A dark decorative cover fills a curved recess to the right of a toy robot's belly lamp. Sideways sizes run from the centre plane, heights from the torso's datum, depths forward from its seam. At its floor the recess is 0.2 mm larger all round than a smooth curve touching, at mid-side, the polygon (14, -32.5), (19, -28), (24.5, -15), (25.5, -1), (25.3, 3.7), (20, 3), (14.5, 2), (14, -2), (15.5, -9), (12.5, -18), (6.5, -22), (9.5, -30). Its floor is at 35; from there its sides lean out by 4.5 degrees, up to a bevel that meets the belly's face 1.8 outside the curve. Hexagonal sockets, 3.4 across flats, 2.8 deep and open behind, lie at (19.7, -2) and (13.8, -25), where the belly's face, a sphere of 150 radius, stands at 42.1 and 39.5. The cover should stand slightly proud and survive small fingers. 50,000 a year, without side cores.

The recess is 7.1 mm deep at the upper socket and 4.5 at the lower. A solid filler would sink and cool slowly, so I mould a hollow ABS cover with a face of 1.4 mm and side walls of 1.2.

Its outline is the given curve, 0.2 clear of the recess at the floor and 0.5 to 1 just below the bevel. The face repeats the belly's sphere 1 mm further out, with an edge rounded by about 0.8. A fingernail can enter the groove round the cover, but finds only a smooth side that leans away from it, with no lip to lift by; the rest is up to the grip of the pegs.

Two round pegs of 3.5 mm are pressed into the hexagonal sockets, 0.1 tight. Because the cover is hollow, each peg continues as a tube up to the face, and pressing there drives it straight home. For decoration two round studs, joined by three curved ribs 0.8 wide, rise 0.4 from the face. They are cut in the cavity, and everything draws front to back.

CAD program (build123d, mm):

```python
"""Right belly trim: x outward from the centre plane, y down from the torso's datum, z forward from its seam.
The left one is drawn first, with y up, and then mirrored."""

import math
from functools import cache
from build123d import *

RIB = 1.2
DRAFT = math.tan(math.radians(1.5))
FINE_DRAFT = math.tan(math.radians(0.8))  # ribs, bosses and bores
PLAY = 0.1  # a side, between pieces that lie in each other; also what a mould holds
LEAD_IN = 0.4
PEG_D, PEG_L, SOCKET_L = 3, 2.9, 3.2
PANEL_WALL = 1.4
COVER_PEG_D = 3.5
PEG_CORE_D = 1.3
APRON_CROWN = (0, 0, 43.5, 0, 0.05, 150)
PROUD = 1
TRIM = [(14, -32.5), (19, -28), (24.5, -15), (25.5, -1), (25.3, 3.7), (20, 3), (14.5, 2), (14, -2), (15.5, -9), (12.5, -18), (6.5, -22), (9.5, -30)]
TRIM_STUDS, TRIM_FLOOR, TRIM_BOW = [(19.7, -3), (13.8, -25)], 35, (19, -14)
TRIM_PEGS = [(19.7, -2), (13.8, -25)]


def corners(outline):
    """Each corner with the one before and the one after it."""
    points = [Vector(p[0], p[1]) for p in outline]
    return zip(points[-1:] + points[:-1], points, points[1:] + points[:1])


def inset(outline, distance):
    """The outline moved inward by a distance."""
    turn = math.copysign(1, sum(b.cross(c).Z for _, b, c in corners(outline)))
    moved = []
    for (a, b, c), corner in zip(corners(outline), outline):
        u, v = (b - a).normalized(), (c - b).normalized()
        p = b + Vector(-u.Y - v.Y, u.X + v.X) * (turn * distance / (1 + u.dot(v)))
        moved.append((p.X, p.Y, *[r and max(r - distance * math.copysign(1, turn * u.cross(v).Z), 0.3) for r in corner[2:]]))
    return moved


def spans(outline):
    """The outline as conics (start, corner, end, weight); a straight one has no weight."""
    if len(outline[0]) == 2:
        return [((a + b) / 2, b, (b + c) / 2, 1) for a, b, c in corners(outline)]
    halves = [math.radians((a - b).get_angle(c - b)) / 2 for a, b, c in corners(outline)]
    legs, bends = [corner[2] / math.tan(half) for corner, half in zip(outline, halves)], []
    for k, (a, b, c) in enumerate(corners(outline)):
        room = [0.96 * (p - b).length / (legs[k] + legs[i % len(legs)] + 1e-9) for p, i in ((a, k - 1), (c, k + 1))]
        leg = legs[k] * min(1, *room)
        bends.append((b + (a - b).normalized() * leg, b, b + (c - b).normalized() * leg, math.sin(halves[k])))
    runs = [(bend[2], (bend[2] + following[0]) / 2, following[0], None) for bend, following in zip(bends, bends[1:] + bends[:1])]
    return [span for bend, run in zip(bends, runs) for span in (bend, run) if (span[2] - span[0]).length > 1e-6]


def loop(outline, z=0, slope=(0, 0), crown=None):
    """The outline as a closed wire at a height: on a plane that may slope in x and y, or above a crown."""
    def edge(a, b, c, weight):
        steps = [0, 0.25, 0.5, 0.75, 1] if crown else [0, 0.5, 1] if weight else [0, 1]
        shares = [((1 - t) ** 2, 2 * t * (1 - t) * (weight or 1), t ** 2) for t in steps]
        plan = [(a * i + b * j + c * k) / (i + j + k) for i, j, k in shares]
        points = [Vector(p.X, p.Y, z + (crown_z(crown, p.X, p.Y) if crown else slope[0] * p.X + slope[1] * p.Y)) for p in plan]
        return Edge.make_spline(points, parameters=steps) if crown or weight == 1 else Edge.make_three_point_arc(*points) if weight else Edge.make_line(*points)

    return Wire([edge(*span) for span in spans(outline)])


def stack(outline, *levels):
    """A body ruled through the outline at levels (inset, z)."""
    return Solid.make_loft([loop(inset(outline, d), z) for d, z in levels], ruled=True)


def prism(outline, z0, z1, draft=DRAFT):
    """The outline raised from z0 to z1; it narrows by the draft on the way."""
    return stack(outline, (0, z0), (draft * abs(z1 - z0), z1))


def turned(profile, x=0, y=0):
    """A profile of (radius, z) revolved about an upright axis."""
    face = Face(Wire.make_polygon([(x + r, y, z) for r, z in profile]))
    return Solid.revolve(face, 360, Axis((x, y, 0), (0, 0, 1)))


def post(x, y, d, z0, z1, draft=FINE_DRAFT):
    """A round post that is d across at z0 and grows by the draft toward z1."""
    return turned([(0, z0), (d / 2, z0), (d / 2 + draft * abs(z1 - z0), z1), (0, z1)], x, y)


def peg(x, y, z, way, d=PEG_D, length=PEG_L):
    """A locating peg with its lead-in, for a hole of d, from z up (way 1) or down (-1)."""
    r, tip = d / 2 - PLAY, z + way * length
    return turned([(0, z), (r, z), (r, tip - way * LEAD_IN), (r - LEAD_IN, tip), (0, tip)], x, y)


def crown_centre(crown):
    """A crown is part of a sphere: (x, y, z of a point on it, its slopes there, its radius)."""
    x, y, z, slope_x, slope_y, radius = crown
    return Vector(x, y, z) - Vector(-slope_x, -slope_y, 1).normalized() * radius


def crown_z(crown, x, y):
    centre = crown_centre(crown)
    return centre.Z + math.sqrt(crown[5] ** 2 - (x - centre.X) ** 2 - (y - centre.Y) ** 2)


def ball(crown, under=0):
    return Solid.make_sphere(crown[5] - under, Plane(crown_centre(crown), x_dir=(0, 0, -1), z_dir=(0, 1, 0)))


def raised(crown, height):
    return (*crown[:2], crown[2] + height, *crown[3:])


def peg_core(x, y, floor):
    return post(x, y, PEG_CORE_D, floor - SOCKET_L, floor + 20, -FINE_DRAFT * 0.7)


def cover_pegs(spots, floor=0):
    """They hang from a cover's floor. Each is squeezed on six lines, and holds until the cover is prised off."""
    return [peg(x, y, floor, -1, COVER_PEG_D + 2 * PLAY, SOCKET_L) - peg_core(x, y, floor) for x, y in spots]


def peg_roots(spots, floor):
    """The tubes in a hollow cover that its pegs hang from."""
    return [post(x, y, COVER_PEG_D, floor, floor + 20, FINE_DRAFT * 0.7) - peg_core(x, y, floor) for x, y in spots]


def panel(outline, floor, crown, edge, pegs, standing=()):
    """A crowned cover with a round edge, hollow behind, with its pegs."""
    lean = DRAFT * (crown[2] - floor)
    turn = [loop(inset(outline, lean + edge * f), edge * g, crown=crown) for f, g in ((0, -1), (0.13, -0.5), (0.5, -0.13), (1, 0.06))]
    foot, top = loop(outline, floor), loop(inset(outline, lean + edge), crown[2] + 9)
    flank = [face for wires in ([foot, turn[0]], turn, [turn[-1], top]) for face in Shell.make_loft(wires).faces()]
    room = prism(inset(outline, RIB), floor, crown[2] + 9) & ball(crown, PANEL_WALL)
    shell = (Solid(Shell([Face(foot), *flank, Face(top)])) & ball(crown)) - room.cut(*standing, *peg_roots(pegs, floor))
    return shell.fuse(*cover_pegs(pegs, floor))


@cache
def make_left_belly_trim():
    crown = raised(APRON_CROWN, PROUD)
    with BuildSketch() as relief:  # two studs joined by three ribs
        for offset_x in (-1.5, 0, 1.5):
            SlotArc(Edge.make_three_point_arc(*[(x + offset_x, y) for x, y in (TRIM_STUDS[0], TRIM_BOW, TRIM_STUDS[1])]), 0.8)
        for spot, radius in zip(TRIM_STUDS, (3.2, 4)):
            with Locations(spot):
                Circle(radius)
    with BuildPart() as part:
        add(panel(TRIM, TRIM_FLOOR, crown, 0.8, TRIM_PEGS), clean=False)
        add((Solid.extrude(relief.sketch.face(), (0, 0, 60)) & ball(crown, -0.4)) - ball(crown, 0.5), clean=False)
    return part.part


piece = make_left_belly_trim()

with BuildPart() as part:
    add(piece.mirror(Plane.XZ), clean=False)

result = part.part
```
